- Closes a DN160 opening of a vacuum chamber: one is the lid, taken off by hand to load experiments, and one shuts a spare side port.
- Mates with a 304L flange to ISO 3669, 203 mm across and 22 thick. From its face: knife edge 166.1 across with its tip 0.65 deep, recess 171.4, twenty 8.4 holes on a 181 circle.
- A copper gasket, 2 thick and 171.25 outside, lies between. The faces close until they touch.
- M8 x 55 bolts with 1.6 washers and 6.8 nuts clamp the pair.
- Air presses inward with 0.1 MPa. If the gas supply fails, 0.07 MPa pushes outward before a burst disc opens.
- Leak tests are done with helium from outside.
- Pressure inside 1e-8 mbar; bakes at 150 °C.
- Quantity: 80 a year.

A plain cover would do for the air, but the copper needs a knife on both sides. So the blank repeats its partner's face: recess 171.4, knife 166.1, tip 0.65 below the face. Each edge then bites 0.35 mm into the 2 mm gasket.

It is 203 x 22, as the standard has it. The bolts suit that: 22 + 22 + 1.6 + 6.8 = 52.4 mm of the 55. Bending doesn't decide the thickness. Inside the knife 20.8 mm remain, and air causes about 1.24 x 0.1 x (83/20.8)² = 2 MPa. Outward, 0.07 x π/4 x 166.1² = 1.5 kN is only 76 N a bolt.

The price is a lid of about 5 kg, which one person can still lift.

Turned from a forged 304L disc, the face has knife and recess cut in one chucking. Bar won't do: its inclusions run lengthwise, so straight through the blank, and can leak. The twenty 8.4 holes are drilled, and two milled grooves, 2.4 wide and 0.8 deep, lead helium from the rim to the gasket.

The model, in FreeCAD:

```python
"""CF160 blank."""

import FreeCAD as App
import Part
from FreeCAD import Vector
from math import cos, radians, sin, tan

od, thick, holes, hole, circle, recess, knife = 203, 22, 20, 8.4, 181, 171.4, 166.1
KNIFE_TIP, KNIFE_FLOOR, KNIFE_FLANK, KNIFE_BACK = 0.65, 1.2, 20, 0.2
KNIFE_ROOT, ROOT_FALL = 1.2, 0.06  # the valley's floor, beyond the gasket's bite, has the shape of the tool's end
LEAK_W, LEAK_DEPTH = 2.4, 0.8  # helium test grooves
EDGE = 0.5


def turned(points):
    """A solid of revolution about z, from a closed outline of (radius, z)."""
    outline = [Vector(x, 0, z) for x, z in points]
    face = Part.Face(Part.makePolygon(outline + outline[:1]))
    return face.revolve(Vector(0, 0, 0), Vector(0, 0, 1), 360)


def bolt_places():
    angles = [radians((i + 0.5) * 360 / holes) for i in range(holes)]
    return [Vector(circle / 2 * cos(a), circle / 2 * sin(a), -thick - 1) for a in angles]


def knife_edge():
    """From the recess floor over the knife's tip to the mouth of the recess."""
    tip, wall = knife / 2, recess / 2
    root = KNIFE_TIP + (wall - KNIFE_ROOT - tip) * tan(radians(KNIFE_FLANK))
    return [(tip - KNIFE_BACK, -KNIFE_FLOOR), (tip, -KNIFE_TIP), (wall - KNIFE_ROOT, -root), (wall, -root - ROOT_FALL), (wall, 0)]


r = od / 2
rim = [(r - EDGE, 0), (r, -EDGE), (r, EDGE - thick), (r - EDGE, -thick)]
disc = turned([(0, -KNIFE_FLOOR), *knife_edge(), *rim, (0, -thick)])

drills = [Part.makeCylinder(hole / 2, thick + 2, place) for place in bolt_places()]
part = disc.cut(drills)

leak = Part.makeBox(od + 2, LEAK_W, LEAK_DEPTH, Vector(-od / 2 - 1, -LEAK_W / 2, -LEAK_DEPTH))
leak = leak.cut(Part.makeCylinder(recess / 2 - EDGE, LEAK_DEPTH + 2, Vector(0, 0, -LEAK_DEPTH - 1)))
part = part.cut(leak)

result = part.removeSplitter()
Part.show(result)
```
